Along the front of a float run a thick supply hose and two thin pipes. They need a keeper that stops them from leaving the float, and that comes off with two screws when a hose is changed.

Datum, in section: deck top z = 0, y toward the float. The float's face starts at y = 22 and leans back at 58° to the deck. The hose is 25 mm thick, centred at y = 30, z = 104. The 8 mm pipes lie at y = 42, z = 49 and y = 27, z = 27, in a saddle that is open at the front. It ends at y = 15 up to z = 37, and above that slants back to y = 34 at z = 61.

Pilot holes for 4.8 mm tapping screws are waiting in the deck at y = -4 and in the float 174 mm up its face. Loads are the hose's own weight and tugs by hand. Salt water. 24 a year.

A flat strip bent to the section does this, so I laser cut it from 2 mm stainless 316, 22 mm wide, and bend it three times at 2 mm inside radius.

The foot lies on the deck. The strip then stands upright with its inner face at y = 15, against the saddle's front, which closes the lower pipe's slot. The upper slot opens in the saddle's slant, 6 to 13 mm behind the strip, and stays open: if that pipe is pulled more than 14 mm forward it can leave its slot, but not the cage. The strip turns back at z = 132, about 15 mm above the hose, runs level to the float and bends up 58° to lie flat on the face.

Both screw holes are 5.5 mm, 10 mm from the strip's ends, and take up some bending error. The hose is caged, not clamped: it can slide lengthwise as it swells or is pulled, without chafing under a tight band. Tumbling takes the burrs off the edges that it touches.

The part in CadQuery (millimetres):

```python
"""Hose strap."""

from math import cos, radians, sin
import cadquery as cq

FLOAT_FRONT = 22
SIDE_SLOPE = 58
STRAP_Y = 14
STRAP_H = 132
STRAP_W = 22
STRAP_T = 2
STRAP_BEND = 2
STRAP_FOOT = 28

SLOPE = cq.Plane((0, FLOAT_FRONT, 0), (1, 0, 0), (0, -sin(radians(SIDE_SLOPE)), cos(radians(SIDE_SLOPE))))  # the float's front face; y runs up it
STRAP_HEEL = STRAP_H / sin(radians(SIDE_SLOPE))


def strip(corners, thickness, radius, width):
    """A bent sheet: the middle line of its section through these corners."""
    corners = [cq.Vector(*p) for p in corners]
    ways = [(b - a).normalized() for a, b in zip(corners, corners[1:])]
    mitres = [
        cq.Vector(-(a + b).y, (a + b).x) * (thickness / 2 / (1 + a.dot(b)))
        for a, b in zip(ways[:1] + ways, ways + ways[-1:])
    ]
    outline = [p - m for p, m in zip(corners, mitres)] + [p + m for p, m in zip(corners, mitres)][::-1]
    sheet = cq.Workplane("YZ").polyline([(p.x, p.y) for p in outline]).close().extrude(width / 2, both=True)
    for corner, mitre, a, b in zip(corners[1:], mitres[1:], ways, ways[1:]):
        inward = mitre if a.cross(b).z > 0 else mitre * -1
        for p, r in ((corner + inward, radius), (corner - inward, radius + thickness)):
            sheet = sheet.edges(cq.selectors.NearestToPointSelector((0, p.x, p.y))).fillet(r)
    return sheet


def make_hose_strap():
    half = STRAP_T / 2
    knee = SLOPE.toWorldCoords((0, STRAP_HEEL, half))
    tail = SLOPE.toWorldCoords((0, STRAP_HEEL + STRAP_FOOT, half))
    strap = strip(
        [(STRAP_Y - STRAP_FOOT, half), (STRAP_Y, half), (STRAP_Y, knee.z), (knee.y, knee.z), (tail.y, tail.z)],
        STRAP_T,
        STRAP_BEND,
        STRAP_W,
    )
    return (
        strap.copyWorkplane(cq.Workplane("XY", origin=(0, 0, STRAP_T)))
        .pushPoints([(0, STRAP_Y - STRAP_FOOT + 10)])
        .hole(5.5, STRAP_T)
        .copyWorkplane(cq.Workplane(SLOPE).workplane(offset=STRAP_T))
        .pushPoints([(0, STRAP_HEEL + STRAP_FOOT - 10)])
        .hole(5.5, STRAP_T)
    )


result = make_hose_strap()
```
